- Shows an optical sensor on which side of home a robot arm's upright shoulder shaft stands.
- The shaft is 23.46 mm across here and at most 22 above, so the part comes on from above. It turns from -60° to +80° about home.
- The sensor's slot is 3.1 mm high and opens towards the axis. Its tips are 17.7 mm from the axis, its bottom 25.5. Heights count from the slot's middle.
- The signal must change at home and nowhere else in the travel.
- Room: a 44 mm bore, from 7.5 mm below to 9.5 above.
- The angle and the height are set at assembly: the shaft has no shoulder under the part, only its step to 22 mm, 9.5 above the slot's middle. From the side, the only access is a window 14.2 mm high and 8 wide, centred on the slot, before the sensor goes in.
- It carries no load but mustn't slip. 15 to 35 °C, 300 a year.

A narrow tab would mark home but not tell the controller which way to turn after a power cut. A half-moon fin does: it blocks the light on one side of home and frees it on the other. Its second edge is 180° away, outside the 80° of travel.

The fin is 1 mm thick, which leaves 1.05 mm above and below in the slot. To keep these gaps, the collar is set with its top 3 mm below the shaft's step before the screw is drawn tight. The fin's radius of 21.5 mm reaches 3.8 mm past the sensor's tips and stays 0.5 mm off the bore.

The collar is 30 mm across and 7 high, so it clears the tips by 2.7 mm. Its 3.25 mm wall takes an M3 set screw, 3.5 mm above the fin's middle and in line with the fin's edge. At home the screw therefore faces the window.

I turn collar and fin in one piece from aluminium bar and mill half the fin away; the cutter leaves 3.2 mm corners. Then it is anodised black.

The part in FreeCAD (millimetres):

```python
"""Reach flag. A collar with a half-moon fin. z = 0 is the fin's underside, 0.5 mm below the slot's middle; at home, +x points to the sensor."""

import math
import FreeCAD as App
import Part
from FreeCAD import Vector

EDGE = 0.3  # the cutter stays this far off the collar
FLAG_T = 1
FLAG_SEAT_D = 23.5
REACH_FLAG_R = 21.5
REACH_FLAG_H = 7
REACH_FLAG_HUB = 30

# Half section (r, z). Square outer corners are broken.
edge = 0.2
hub_r = REACH_FLAG_HUB / 2
seat_r = FLAG_SEAT_D / 2
corners = [
    (REACH_FLAG_R - edge, 0),
    (REACH_FLAG_R, edge),
    (REACH_FLAG_R, FLAG_T - edge),
    (REACH_FLAG_R - edge, FLAG_T),
    (hub_r, FLAG_T),
    (hub_r, REACH_FLAG_H - edge),
    (hub_r - edge, REACH_FLAG_H),
    (seat_r + edge, REACH_FLAG_H),
    (seat_r, REACH_FLAG_H - edge),
    (seat_r, edge),
    (seat_r + edge, 0),
]
points = [Vector(0, -r, z) for r, z in corners]
half_section = Part.Face(Part.makePolygon(points + points[:1]))
flag = half_section.revolve(Vector(0, 0, 0), Vector(0, 0, 1), 360)

# Kept outline: the fin's half plane and a disc around the hub, with filleted inner corners
kept_r = hub_r + EDGE
fillet = 3.2
half_width = 1.5 * REACH_FLAG_R
height = 1.1 * REACH_FLAG_R
a = math.asin(fillet / (kept_r + fillet))
fillet_x = (kept_r + fillet) * math.cos(a)
mid = 3 * math.pi / 4 - a / 2
mid_x = fillet_x + fillet * math.cos(mid)
mid_y = -fillet + fillet * math.sin(mid)
disc_x = kept_r * math.cos(a)
disc_y = -kept_r * math.sin(a)

outline = [
    Part.LineSegment(Vector(fillet_x, 0, 0), Vector(half_width, 0, 0)),
    Part.LineSegment(Vector(half_width, 0, 0), Vector(half_width, height, 0)),
    Part.LineSegment(Vector(half_width, height, 0), Vector(-half_width, height, 0)),
    Part.LineSegment(Vector(-half_width, height, 0), Vector(-half_width, 0, 0)),
    Part.LineSegment(Vector(-half_width, 0, 0), Vector(-fillet_x, 0, 0)),
    Part.Arc(Vector(-fillet_x, 0, 0), Vector(-mid_x, mid_y, 0), Vector(-disc_x, disc_y, 0)),
    Part.Arc(Vector(-disc_x, disc_y, 0), Vector(0, -kept_r, 0), Vector(disc_x, disc_y, 0)),
    Part.Arc(Vector(disc_x, disc_y, 0), Vector(mid_x, mid_y, 0), Vector(fillet_x, 0, 0)),
]
kept = Part.Face(Part.Wire([g.toShape() for g in outline]))
flag = flag.common(kept.extrude(Vector(0, 0, REACH_FLAG_H)))

# M3 hole for the set screw, which a key reaches through the sensor's window
window = Part.makeCylinder(3 / 2, 6, Vector(hub_r - 5, 0, (REACH_FLAG_H + FLAG_T) / 2), Vector(1, 0, 0))
flag = flag.cut(window)

result = flag.removeSplitter()
Part.show(result)
```
